Design the catch that keeps a rail trolley's spring brake off while the operator presses a lever. When the lever is let go, the catch must drop out by itself. Ten a year, outdoors.

The pivot is the datum: a 10 mm shoulder screw in an acetal bush, 12 mm outside.
- A steel roller, 16 mm across and 11 wide, sits 71 mm in front of the pivot and 1 mm above it with the brake on. With the brake off it is 53 mm in front and level, and pushes forward with 240 N.
- A cable's M5 anchor is 55 mm above the pivot. Pulling it rearward lifts the catch by 10°. It should need no more than 40 N to hold.
- Released, the catch rests on a deck edge 27 mm in front of the pivot and 23 mm below.
- If the lever is gripped with the brake on, the cable pulls up to 435 N while the roller blocks the catch.

The face that holds the roller leans 8° from square, so the roller always tries to throw the catch down. Its 240 N gives 1.8 N m about the pivot, which the cable holds with 1.8/0.055 = 33 N. A square or undercut face could stay hooked.

A 27 mm nose runs on in front of that face. With the brake on it lies under the roller, so the catch can't rise too early.

That blocked case sets the strength. 435 × 55/71 = 337 N on the nose bends the neck, about 8.8 mm deep and 5 thick, 45 mm away: some 235 MPa. I use 420 stainless, which bears this unhardened and can be hardened to 50 HRC at nose and ramp, where the roller runs.

The outline is laser cut from 5 mm plate, with 6 mm fillets at the inner corners. The bush's hole is then reamed to 12 mm and the anchor's tapped M5. The underside of the neck is straight and rests on the deck edge.

CAD program (build123d, mm):

```python
"""Brake catch, as it lies dropped on the deck edge. Its pivot is the z axis; x runs rearward and y is up."""

import math
from build123d import *

X = Vector(1, 0, 0)
Y = Vector(0, 1, 0)
CUT = Mode.SUBTRACT
FRAME_L = 965
DECK_Z = 376
ROCKER_NOTCH = (785, 868, 420)
BUSH_D = 12
LINK_T = 5
LEVER_X, LEVER_Z, LEVER_LEAN = 995, 350, 12
LEVER_CRANK = 90
LEVER_TAIL, TAIL_R = 38, 12  # a bar on this brake lever pulls the brake off, and the lever's tail ends the stroke on the frame
BRAKE_SWING = math.degrees(math.asin((LEVER_X - FRAME_L - TAIL_R) / LEVER_TAIL)) - LEVER_LEAN
LINK_L = 190
LINK_X = LEVER_X + LEVER_CRANK * math.sin(math.radians(LEVER_LEAN))
LINK_Z = LEVER_Z + LEVER_CRANK * math.cos(math.radians(LEVER_LEAN))
ROCKER_X = LINK_X - LINK_L
ROCKER_Z = 160
ROLLER_Z = 400
ROLLER_D = 16
CATCH_X = 895
CATCH_Z = 399
CATCH_ARM = 55
CATCH_R = (13, 8)
CATCH_RAMP, CATCH_SWING, CATCH_SLACK = 8, 10, 2  # degrees; the bar comes back from its stop by the slack
CATCH_TIP, CATCH_NOSE, CATCH_THROAT, CATCH_FILLET = 2.8, 27, 9, 6  # the nose lies under the roller until the bar is pulled
ANCHOR_THREAD = 5


def sin(degrees):
    return math.sin(math.radians(degrees))


def cos(degrees):
    return math.cos(math.radians(degrees))


def bores(points, d):
    with Locations(*points):
        Circle(d / 2, mode=CUT)


def rocker_turn(swing):
    """How far the rocker that carries the roller turns when the brake lever swings back."""
    arm = LINK_Z - ROCKER_Z
    x, z = LEVER_X + LEVER_CRANK * sin(LEVER_LEAN + swing) - ROCKER_X, LEVER_Z + LEVER_CRANK * cos(LEVER_LEAN + swing) - ROCKER_Z
    span = math.hypot(x, z)
    return math.degrees(math.atan2(x, z) - math.acos((arm ** 2 + span ** 2 - LINK_L ** 2) / (2 * arm * span)))


BRAKE_HELD = BRAKE_SWING - CATCH_SLACK
ROLLER_HELD = Vector(ROCKER_X - CATCH_X, ROCKER_Z - CATCH_Z) + Vector(0, ROLLER_Z - ROCKER_Z).rotate(Axis.Z, -rocker_turn(BRAKE_HELD))  # from the catch's pivot

up_ramp = Vector(-sin(CATCH_RAMP), cos(CATCH_RAMP))
touch = ROLLER_HELD - Vector(cos(CATCH_RAMP), sin(CATCH_RAMP)) * (ROLLER_D / 2)
foot = touch - up_ramp * (CATCH_THROAT - 1)
tip, foot, throat = (point.rotate(Axis.Z, CATCH_SWING) for point in (touch + up_ramp * CATCH_TIP, foot, foot + X * (2 * ROLLER_D)))
hub, deck_edge = Vector(0, -CATCH_R[0]), Vector(ROCKER_NOTCH[1] - CATCH_X, DECK_Z - CATCH_Z)
nose, chin = tip - X * CATCH_NOSE, hub + (deck_edge - hub) * 2
with BuildPart() as catch:
    with BuildSketch() as outline:
        Polygon((0, CATCH_ARM), (-CATCH_R[1], CATCH_ARM), (-CATCH_R[0], 0), throat, foot, tip, nose, nose - Y * CATCH_THROAT, chin, hub,
                (CATCH_R[0], 0), (CATCH_R[1], CATCH_ARM), align=None)
        for corner, radius in (((-CATCH_R[0], 0), CATCH_FILLET), (throat, CATCH_FILLET), (foot, CATCH_FILLET), (tip, 1), (nose, 3),
                               (nose - Y * CATCH_THROAT, 3), (chin, CATCH_FILLET)):
            fillet(outline.vertices().sort_by_distance(corner)[0], radius)
        with Locations((0, CATCH_ARM)):
            Circle(CATCH_R[1])
        with Locations((0, 0)):
            Circle(CATCH_R[0])
        bores([(0, 0)], BUSH_D)
        bores([(0, CATCH_ARM)], ANCHOR_THREAD)
    extrude(amount=LINK_T)

result = catch.part
```
